- Fire hoses snap onto this piece at the inlets of a water monitor.
- The hose half is a size 75 Machino coupling to JIS B 9911. Its latches drop in behind a head 82 across and 19 long, on a neck of 75.
- A release ring, 26 long with a 75.1 bore, slides on the neck. It needs 16 mm of travel to lift the latches.
- The inlet body has an M72 × 1.5 female thread, 12.5 deep, and a flat face 98 across.
- Working pressure is 12 bar. Over the head's full area that pulls with 6.3 kN.
- Clean or dirty water, foam, and knocks when a hose is dropped.
- The quantity is 200 a year.

A thread, a neck and a head on one axis make this a lathe part. I take 6061-T6: it is light, stands up to water and turns quickly.

The neck is 42 long, which is the ring's 26 plus its 16 of travel, so the head itself stops the ring. The head's edge toward the latches stays nearly square, with a 0.5 mm chamfer, to keep them from riding up. Its outer edge has a 3 mm chamfer that guides the hose on.

The bore is 64. That leaves 5.5 mm of wall in the neck and 9 in the head.

The threaded stub is 12 long. A 69.5 relief next to the shoulder lets the thread run out and the shoulder seat flat. The relief is the weakest section: 577 mm² under 6.3 kN is 11 MPa, so the 64 bore leaves strength enough.

CAD program (CadQuery, mm):

```python
"""Coupling spigot."""

import cadquery as cq

LEAD_IN = 0.5
COUPLING_BORE = 64
COUPLING_THREAD = 72
COUPLING_PITCH = 1.5
COUPLING_STUB = 12
SPIGOT_L = 61
SPIGOT_NECK = 75
SPIGOT_HEAD = 82
HEAD_AT = 42

d, relief = COUPLING_THREAD, COUPLING_THREAD - 2.5

stub = (
    cq.Workplane("XY", origin=(0, 0, -COUPLING_STUB))
    .circle(d / 2)
    .extrude(COUPLING_STUB - 2 * COUPLING_PITCH)
    .faces("<Z")
    .chamfer(1)
    .faces(">Z")
    .workplane()
    .circle(relief / 2)
    .extrude(2 * COUPLING_PITCH)
)
neck = cq.Workplane("XY").circle(SPIGOT_NECK / 2).extrude(HEAD_AT)
head = (
    cq.Workplane("XY", origin=(0, 0, HEAD_AT))
    .circle(SPIGOT_HEAD / 2)
    .extrude(SPIGOT_L - HEAD_AT)
    .faces("<Z")
    .chamfer(LEAD_IN)
    .faces(">Z")
    .chamfer(3)
)

spigot = (
    stub.union(neck)
    .union(head)
    .faces(">Z")
    .workplane(origin=(0, 0, SPIGOT_L))
    .hole(COUPLING_BORE)
    .faces("<Z")
    .edges(cq.selectors.RadiusNthSelector(0))
    .chamfer(LEAD_IN)
    .faces(">Z")
    .edges(cq.selectors.RadiusNthSelector(0))
    .chamfer(1)
)

result = spigot
```
